We need 200,000 a year of the lower closure of an indoor servo, which clamps against a body 19.7 x 39.7 mm outside with 1.1 mm walls, and hangs in a bay whose floor is 10.2 mm below that joint. Measured from the joint and the middle, four 2 mm screws at x ±7.7, y ±17.7 have 3 mm heads, 0.6 high, bearing 5.7 below; a 16 mm motor at y -10.25 has its rear face 4.4 below and a 5 mm tail boss reaching 5.4 below; and a circuit board 17 mm wide, from y -0.9 to 17.1, has its underside 3.1 above, lies 0.1 below ledges in the body, and must not drop. The body's side walls are bare inside from y -5.2 to 15.1. The lead leaves at the +y end through a soft grommet with a neck 5.4 wide and 3.4 high, which this cover must squeeze against the body.

A shallow tray in PA6-GF30 does all of this in one shot, parted at the joint face. The floor is 1.2 mm, which leaves 0.3 under the motor's tail. Two ribs stand 0.3 mm behind the motor's rear face to back it if it shifts.

Side lips 1 mm high enter the body and locate it. Posts on the lips end 0.1 mm under the board, so they trap it without bending it. The grommet's notch is 3.0 mm high, 0.4 less than the neck.

The screw heads sink into 3.1 mm seats, inside columns that widen round them. The lower edge has a 0.8 mm bevel, which alone would cut into those seats: they reach 9.25 mm from the middle and the flat base only 9.0. A round foot at each corner keeps the full height there and closes the seat's wall.

CAD program (CadQuery, mm):

```python
"""Bottom cover. Its underside is at z = 0 and the joint at z = 6.9, with the body above."""

import math
import cadquery as cq

CASE_W, CASE_L, CORNER_R = 20.2, 40.2, 1.6
LOWER_SEAM_Z = 6.9
DRAFT = 0.6
WALL, RIB, INSIDE_R = 1.1, 1.0, 0.4
FIT = 0.05  # a side, between mouldings that locate each other
SLIP = 0.1  # on the diameter, in plain seats
END_PLAY = 0.1  # at each thrust face
FLOOR_GAP = 0.3  # past the end of a post, a shaft or the motor
GAP = 0.2
SCREW_X, SCREW_Y = 7.7, 17.7
SCREW_HEAD_D = 3.0
SCREW_SEAT_D, SCREW_SEAT_Z = SCREW_HEAD_D + SLIP, 1.2
SCREW_CLEAR_D = 2.2
COLUMN_R = 2.0
STAGE_3 = {"module": 0.4, "pinion": 10, "wheel": 35}
STAGE_4 = {"module": 0.5, "pinion": 12, "wheel": 33}
AXIS_C = 10.0
AXIS_B = AXIS_C - STAGE_4["module"] * (STAGE_4["pinion"] + STAGE_4["wheel"]) / 2
AXIS_A = AXIS_B - STAGE_3["module"] * (STAGE_3["pinion"] + STAGE_3["wheel"]) / 2
BASE_BEVEL, FOOT_R, FOOT_EDGE_R = 0.8, 2.05, 0.2
FLOOR = 1.2
LIP_T, LIP_H, LIP_DRAFT = 1.0, 1.0, 3
MOTOR_RIB_OFFSET, MOTOR_RIB_L = 4.2, 7.0
BAY_START_Y = -5.2
LEDGE_YS = (2.0, 12.5)
TAB_Z = 28.7
MOTOR_L = 17.5
MOTOR_Z = 20.0
BOARD_Z = 10.0
NECK_W = 5.4
NOTCH_H = 3.0
GROMMET_Z = LOWER_SEAM_Z - NOTCH_H / 2
SLOPE = math.tan(math.radians(DRAFT))


def level(z, y=0):
    return cq.Workplane("XY", origin=(0, y, z))


def inset(z):
    """How far the draft has drawn the case's outside in at height z; it is widest at z = TAB_Z, up on the body."""
    return abs(z - TAB_Z) * SLOPE


def case_outline(inward):
    return (
        cq.Sketch()
        .rect(CASE_W - 2 * inward, CASE_L - 2 * inward)
        .vertices()
        .fillet(CORNER_R - inward)
        .reset()
    )


def room_outline(inward, column_r=COLUMN_R, corner_r=INSIDE_R + GAP):
    """The inside of a case part, with a column for the screw in each corner."""
    return (
        cq.Sketch()
        .rect(CASE_W - 2 * inward, CASE_L - 2 * inward)
        .rarray(2 * (SCREW_X + column_r), 2 * (SCREW_Y + column_r), 2, 2)
        .rect(4 * column_r, 4 * column_r, mode="s")
        .reset()
        .vertices(">X or <X or >Y or <Y")
        .fillet(corner_r)
        .reset()
        .vertices(cq.selectors.BoxSelector((-SCREW_X, -SCREW_Y, -1), (SCREW_X, SCREW_Y, 1)))
        .fillet(column_r)
        .reset()
    )


inner = inset(LOWER_SEAM_Z) + WALL
lip_x = CASE_W / 2 - inner - FIT - LIP_T / 2
lip_from, lip_to = BAY_START_Y + FIT, SCREW_Y - COLUMN_R - INSIDE_R - GAP
lip_y = (lip_from + lip_to) / 2

cover = (
    level(LOWER_SEAM_Z)
    .placeSketch(case_outline(inset(LOWER_SEAM_Z)))
    .extrude(-LOWER_SEAM_Z, taper=DRAFT)
    .faces("<Z")
    .edges()
    .chamfer(BASE_BEVEL)
)

# A round foot at each corner keeps the full height beside the bevel
feet = (
    level(2 * BASE_BEVEL)
    .rarray(2 * SCREW_X, 2 * SCREW_Y, 2, 2)
    .circle(FOOT_R)
    .extrude(-2 * BASE_BEVEL, taper=DRAFT)
    .faces("<Z")
    .edges()
    .fillet(FOOT_EDGE_R)
)
cover = cover.union(feet)

# Tray
tray = (
    level(LOWER_SEAM_Z)
    .placeSketch(room_outline(inner))
    .extrude(FLOOR - LOWER_SEAM_Z, taper=DRAFT)
    .faces("<Z")
    .edges()
    .fillet(INSIDE_R)
)
cover = cover.cut(tray)

# Each column widens round its screw's head
heads = (
    level(FLOOR)
    .rarray(2 * SCREW_X, 2 * SCREW_Y, 2, 2)
    .circle(SCREW_SEAT_D / 2 + RIB)
    .extrude(SCREW_SEAT_Z + RIB - FLOOR, taper=DRAFT)
    .intersect(level(0).placeSketch(case_outline(inner - WALL / 2)).extrude(LOWER_SEAM_Z))
)
cover = cover.union(heads)

# Side lips locate the cover in the body; posts on them carry the board
lip_bases = (
    level(FLOOR, lip_y)
    .rarray(2 * lip_x + WALL / 2, 1, 2, 1)
    .rect(LIP_T + WALL / 2 + GAP, lip_to - lip_from + GAP)
    .extrude(LOWER_SEAM_Z - FLOOR, taper=DRAFT)
)
lips = (
    level(LOWER_SEAM_Z, lip_y)
    .rarray(2 * lip_x, 1, 2, 1)
    .rect(LIP_T, lip_to - lip_from)
    .extrude(LIP_H, taper=LIP_DRAFT)
)
posts = (
    level(LOWER_SEAM_Z)
    .pushPoints([(side * lip_x, y) for side in (1, -1) for y in LEDGE_YS])
    .rect(LIP_T, 2 * RIB)
    .extrude(BOARD_Z - END_PLAY - LOWER_SEAM_Z, taper=DRAFT)
)
cover = cover.union(lip_bases).union(lips).union(posts)

# Two ribs back the motor
motor_ribs = (
    level(FLOOR, AXIS_A)
    .rarray(1, 2 * MOTOR_RIB_OFFSET, 1, 2)
    .rect(MOTOR_RIB_L, RIB)
    .extrude(MOTOR_Z - MOTOR_L - FLOOR_GAP - FLOOR, taper=DRAFT)
)
cover = cover.union(motor_ribs)

# Notch for the grommet
cover = cover.cut(level(GROMMET_Z, CASE_L / 2 - WALL).box(NECK_W, 3 * WALL, NOTCH_H))

# Screw seats
cover = (
    cover.faces("<Z")
    .workplane(origin=(0, 0, 0))
    .rarray(2 * SCREW_X, 2 * SCREW_Y, 2, 2)
    .cboreHole(SCREW_CLEAR_D, SCREW_SEAT_D, SCREW_SEAT_Z)
)

result = cover
```
